- Task: carries the two lower rollers of a scissor lift, one at each end, as they travel along their guides.
- Datum: the machine's middle plane; both sides are alike.
- Cross sleeve of the arms: a steel bush of 20 mm bore, lined with sintered bronze and PTFE, at each end, 15 mm deep behind a flange whose outer face is at 166 mm.
- Rollers: 20 mm bore, lined likewise, from 166.1 mm over the bush flange to 187.6 mm.
- Guide webs: inner faces at 193.65 mm, each with a slot 25 mm high on the shaft's axis. Arms and rollers are already in place when the shaft goes in.
- Load: up to 1.5 kN upward on either roller, with slow turning.
- Outdoors, without grease.
- 150 a year.

The shaft has to enter sideways through a guide's 25 mm slot, so I keep it plain from end to end, with no head or collar. It is 19.95 mm in diameter, 0.05 mm under the bushes, and 375.4 mm long. Each end stands 0.1 mm outside its roller, so a washer bolted against the end keeps the roller on without pinching it. For this both ends are tapped M10, 21 mm deep.

The roller's middle is about 21 mm outside the middle of the sleeve's bush. The bending moment is 1.5 kN x 21 mm = 31 N m, and over 780 mm³ that is 40 MPa. The bushes therefore decide the diameter, not strength.

C45 bar of 20.6 mm is cut, tapped and chamfered, then ground centreless over its full length, because the lined bushes need a smooth, straight surface. Zinc plating would protect it from rain only outside the bushes: it is soft, the dry linings would wear it off, and the bare steel would then rust and score them. I therefore have the steel ground to 19.91 mm, then hard-chromed 0.02 mm thick and polished, so that it ends at 19.95 mm. The tapped holes are plugged in the chrome bath to keep their threads to size, and the end bolts go in with thread glue, which keeps water out of them. The model below gives the diameter over the chrome.

The part in FreeCAD (millimetres):

```python
"""Slider shaft, along z from one end; the machine's middle plane is at half its length, z = 187.7."""

import FreeCAD as App
import Part
from FreeCAD import Vector

LEAD = 0.5  # lead-in chamfer
RUN = 0.05  # running clearance, off the shaft
TAP_DRILL = {3: 2.5, 4: 3.3, 5: 4.2, 6: 5, 8: 6.8, 10: 8.5, 16: 14}
END_THREAD, END_DEPTHS = 10, {10: (21, 26), 6: (14, 18)}  # tapped and drilled, in the ends of shafts and pins
BUSH_20 = (20, 23, 16.5, 30)  # bore, seat, length, flange
ROLLER_W = 20
PIN_D, BUSH_SEAT = BUSH_20[:2]
BUSH_FLANGE = (BUSH_SEAT - PIN_D) / 2
SLIDER_TUBE_L = 329
ROLLER_GAP = 0.1
LOWER_ROLLER_Y = (SLIDER_TUBE_L + ROLLER_W) / 2 + 2 * BUSH_FLANGE + ROLLER_GAP
SLIDER_SHAFT_L = 2 * (LOWER_ROLLER_Y + ROLLER_GAP) + ROLLER_W


def turned(*profile):
    """A body of revolution about z, through (diameter, z) points."""
    points = [Vector(d / 2, 0, z) for d, z in profile]
    face = Part.Face(Part.makePolygon(points + points[:1]))
    return face.revolve(Vector(0, 0, 0), Vector(0, 0, 1), 360)


def end_hole(z, way, d=END_THREAD):
    """Profile points of the tapped hole in a shaft's end, from the axis to the mouth; way points into the shaft."""
    core, (tapped, drilled) = TAP_DRILL[d], END_DEPTHS[d]
    return [(0, z + way * (drilled + 0.3 * core)), (core, z + way * drilled), (core, z + way * tapped), (d, z + way * tapped), (d, z)]


d = PIN_D - RUN  # over 0.02 of hard chrome; the steel is ground to 19.91
length = SLIDER_SHAFT_L
screw = END_THREAD

result = turned(*end_hole(0, 1, screw), (d - 2 * LEAD, 0), (d, LEAD), (d, length - LEAD), (d - 2 * LEAD, length), *end_hole(length, -1, screw)[::-1])
Part.show(result)
```
